- Short shaft in a robot's wrist that takes the last axis's drive from a belt pulley to a bevel pinion. Distances run outward from the inner bearing's inner face.
- Bearings: two of 10 × 22 × 6, at 0 to 6 and 12 to 18, inner rings turning with the shaft.
- Pinion: bore 6, from −11 to 0, with a 2 mm cross pin at −3. Its teeth push with about 270 N at −9.4.
- Pulley: centred in a 24 mm bore from 19 to 23.5, four M3 on a 16 mm circle.
- Peak torque 1.7 N m, both ways, at up to 875 rpm.
- Greased inside.
- 1,000 a year.

The bearings' rings turn with the shaft, so they must be tight on it. One journal, 10.005 mm, is ground for both.

The pinion's bore sets a 6 mm nose. Its weakest section is the pin's hole, where 270 N at 6.4 mm bends a section modulus of about 9 mm³, so some 190 MPa. That rules out soft steel but is well within 42CrMo4. The pin sees 1.7 / 0.006 = 280 N in shear.

At the other end a head 23.98 mm across and 4.5 thick centres the pulley, with four M3 threads through it. A wide head carries the torque on screws and needs no key in a 10 mm shaft. A collar, 13 mm across and 1 long, stops the outer bearing and keeps the head off its outer ring.

All steps are turned from bar; only the journal is ground.

The model, in build123d:

```python
"""J6 input shaft, along y. Outward is -y, and the inner bearing's inner face lies at y = -62."""

import math
from dataclasses import dataclass, replace
from build123d import *

STOCK = 2.5  # on the machined faces of castings
LEAD = 0.5  # lead-in chamfer of seats and spigots
MARK_WIDTH = 3.175
PITCH = {3: 0.5, 4: 0.7, 5: 0.8, 6: 1.0, 8: 1.25, 10: 1.5, 12: 1.75}
TAP_DRILL = {3: 2.5, 4: 3.3, 5: 4.2, 6: 5.0, 8: 6.8, 10: 8.5, 12: 10.2}
CLEARANCE = {3: 3.4, 4: 4.5, 5: 5.5, 6: 6.6, 8: 9.0, 10: 11.0}
CAP_HEAD = {3: (5.5, 2.5), 4: (7, 3), 5: (8.5, 4), 6: (10, 5), 8: (13, 6), 10: (16, 8)}  # head, key


def spot(axis, level, at=(0, 0)):
    return Vector({"x": (level, *at), "y": (at[0], level, at[1]), "z": (*at, level)}[axis[-1]])


def sign(way):
    return -1 if way[0] == "-" else 1


def toward(way):
    return spot(way, sign(way))


def sheet(axis, level=0):
    """The sketch plane across an axis."""
    return {"x": Plane.YZ.offset(level), "y": Plane.XZ.offset(-level), "z": Plane.XY.offset(level)}[axis[-1]]


def facing(way, level, at=(0, 0), turn=0):
    """The place of a part whose own z points that way."""
    return Location(Plane(spot(way, level, at), x_dir=sheet(way).x_dir, z_dir=toward(way))) * Rot(0, 0, turn)


def polar(r, angle, at=(0, 0)):
    return at[0] + r * math.cos(math.radians(angle)), at[1] + r * math.sin(math.radians(angle))


def circle_of(d, count, start=0, at=(0, 0)):
    return tuple(polar(d / 2, start + 360 * k / count, at) for k in range(count))


def rod(d, axis, a, b, at=(0, 0)):
    return Solid.make_cylinder(d / 2, abs(b - a), Plane(spot(axis, min(a, b), at), x_dir=sheet(axis).x_dir, z_dir=toward(axis[-1])))


def turned(axis, steps, at=(0, 0)):
    """A closed outline of (diameter, level), revolved."""
    corners = [spot(axis, level, (at[0] + d / 2, at[1])) for d, level in steps]
    return Solid.revolve(Face(Wire.make_polygon(corners)), 360, Axis(spot(axis, 0, at), toward(axis[-1])))


def tangents(circles, inset=0):
    """An outline that wraps circles (a, b, radius) anticlockwise: a negative radius is a hollow, 0 a corner. Each arc as (centre, radius, from, to)."""
    rings = [(a, b, r - inset) for a, b, r in circles]
    normals = [math.degrees(math.atan2(b1 - b0, a1 - a0) - math.acos((r0 - r1) / math.hypot(a1 - a0, b1 - b0))) for (a0, b0, r0), (a1, b1, r1) in zip(rings, rings[1:] + rings[:1])]
    return [((a, b), r, n0, n0 + (n1 - n0) % 360 - 360 * (r < 0)) for (a, b, r), n0, n1 in zip(rings, normals[-1:] + normals, normals)]


def wrap(circles, inset=0):
    arcs, edges = tangents(circles, inset), []
    for (centre, r, start, end), (after, r1, _, _) in zip(arcs, arcs[1:] + arcs[:1]):
        if r:
            edges.append(Edge.make_three_point_arc(*(polar(r, a, centre) for a in (start, (start + end) / 2, end))))
        edges.append(Edge.make_line(polar(r, end, centre), polar(r1, end, after)))
    return Face(Wire(edges))


def pad(outline, axis, a, b, inset=0, edge=0, taper=0):
    """An outline extruded from level a to level b, with draft, and an edge radius at b."""
    face = sheet(axis, a) * (outline if isinstance(outline, Face) else wrap(outline, inset))
    along = spot(axis, b - a)
    solid = Solid.extrude_taper(face if face.normal_at().dot(along) > 0 else -face, along, taper) if taper else Solid.extrude(face, along)
    return solid.fillet(edge, rim(solid, axis, b)) if edge else solid


def rim(shape, axis, level):
    """The edges that lie on a level."""
    return [e for e in shape.edges() if all(abs(e.position_at(t).dot(toward(axis)) - level) < 1e-4 for t in (0, 0.4, 1))]


def cut(*features):
    """Takes solids, holes, seats and grooves out of the part that is being built."""
    add([s for f in features for s in (f.solids() if isinstance(f, (Holes, Seat, Groove)) else [f])], mode=Mode.SUBTRACT)


@dataclass(frozen=True)
class Holes:
    """Holes whose mouths look that way. thread: its depth, d then being its size; sink: (diameter, height) of a counterbore above the level."""
    way: str
    level: float
    points: tuple
    d: float
    depth: float
    through: bool = True
    thread: float = 0
    sink: tuple = ()
    reamed: bool = False

    def solids(self):
        drill = TAP_DRILL[self.d] if self.thread else self.d
        top = [(0, self.sink[1]), (self.sink[0], self.sink[1]), (self.sink[0], 0), (self.d, 0)] if self.sink else [(0, STOCK), (self.d, STOCK)]
        if self.through:
            end = [(self.d, -self.depth), (0, -self.depth)]
        else:
            end = [(self.d, -self.thread), (drill, -self.thread)] * bool(self.thread) + [(drill, -self.depth), (0, -self.depth - drill / 2 * math.tan(math.radians(20)))]
        hole = turned("z", top + end)
        return [hole.moved(facing(self.way, self.level, p)) for p in self.points]

    def shifted(self, a, b):
        return replace(self, points=tuple((p + a, q + b) for p, q in self.points))


@dataclass(frozen=True)
class Seat:
    """A machined round recess whose mouth looks that way. fit: it locates something and has a lead-in."""
    way: str
    level: float
    d: float
    depth: float
    at: tuple = (0, 0)
    fit: bool = True

    @property
    def floor(self):
        return self.level - sign(self.way) * self.depth

    def solids(self):
        mouth = [(self.d + 2 * LEAD, STOCK), (self.d + 2 * LEAD, 0), (self.d, -LEAD)] if self.fit else [(self.d, STOCK)]
        return [turned("z", [(0, STOCK), *mouth, (self.d, -self.depth), (0, -self.depth)]).moved(facing(self.way, self.level, self.at))]

    def core(self, through=False):
        """The recess as cast, with stock on its wall and floor."""
        s = sign(self.way)
        return rod(self.d - 2 * STOCK, self.way, self.level + s * 2 * STOCK, self.floor + s * STOCK * (-2 if through else 1), self.at)


@dataclass(frozen=True)
class Groove:
    """A straight pass of an end mill. As a zero mark, it lines up with its mate on the next link when the axis stands at its zero."""
    way: str
    level: float
    start: tuple
    end: tuple
    depth: float
    width: float = MARK_WIDTH

    def solids(self):
        s, r = sign(self.way), self.width / 2
        return [pad(((*self.start, r), (*self.end, r)), self.way, self.level + s * STOCK, self.level - s * self.depth)]


@dataclass(frozen=True)
class Screws:
    """A pattern of screws whose heads look that way and bear on the level. grip: what they clamp."""
    d: float
    length: float
    way: str
    level: float
    points: tuple
    grip: float
    kind: str = "ISO4762"

    @property
    def joint(self):
        return self.level - sign(self.way) * self.grip

    def clear(self, sink=0, depth=0):
        return Holes(self.way, self.level, self.points, CLEARANCE[self.d], depth or self.grip, sink=(CAP_HEAD[self.d][0] + 1, sink) if sink else ())

    def tapped(self, through=0):
        thread = through or math.ceil(self.length - self.grip + 1.5 * PITCH[self.d])
        return Holes(self.way, self.joint, self.points, self.d, through or math.ceil(thread + 2.5 * PITCH[self.d]), bool(through), thread)

    def threads(self):
        end = self.joint - sign(self.way) * self.tapped().thread
        return [{"male": False, "d": self.d, "pitch": PITCH[self.d], "from": spot(self.way, self.joint, p), "to": spot(self.way, end, p)} for p in self.points]


SHAFT_HEAD = (-81, -85.5)
J6_PULLEY_SCREWS = Screws(3, 8, "-y", -89, circle_of(16, 4, 45), 3.5, "ISO7380")
INPUT_BEARINGS_Y = (-62, -74)
NOSE_END = -80
INPUT_JOURNAL = 10.005
INPUT_SHAFT_STEPS = [(0, -51.5), (5, -51.5), (6, -52), (6, INPUT_BEARINGS_Y[0]), (9, INPUT_BEARINGS_Y[0]), (INPUT_JOURNAL, INPUT_BEARINGS_Y[0] - LEAD), (INPUT_JOURNAL, NOSE_END), (13, NOSE_END), (13, SHAFT_HEAD[0]),
                     (23.98, SHAFT_HEAD[0]), (23.98, SHAFT_HEAD[1] + LEAD), (23, SHAFT_HEAD[1]), (0, SHAFT_HEAD[1])]
PINION_PIN = Holes("+z", 3, ((0, -59),), 2, 6)

with BuildPart() as shaft:
    add(turned("y", INPUT_SHAFT_STEPS))
    cut(PINION_PIN, J6_PULLEY_SCREWS.tapped(SHAFT_HEAD[0] - SHAFT_HEAD[1]))

result = shaft.part
```
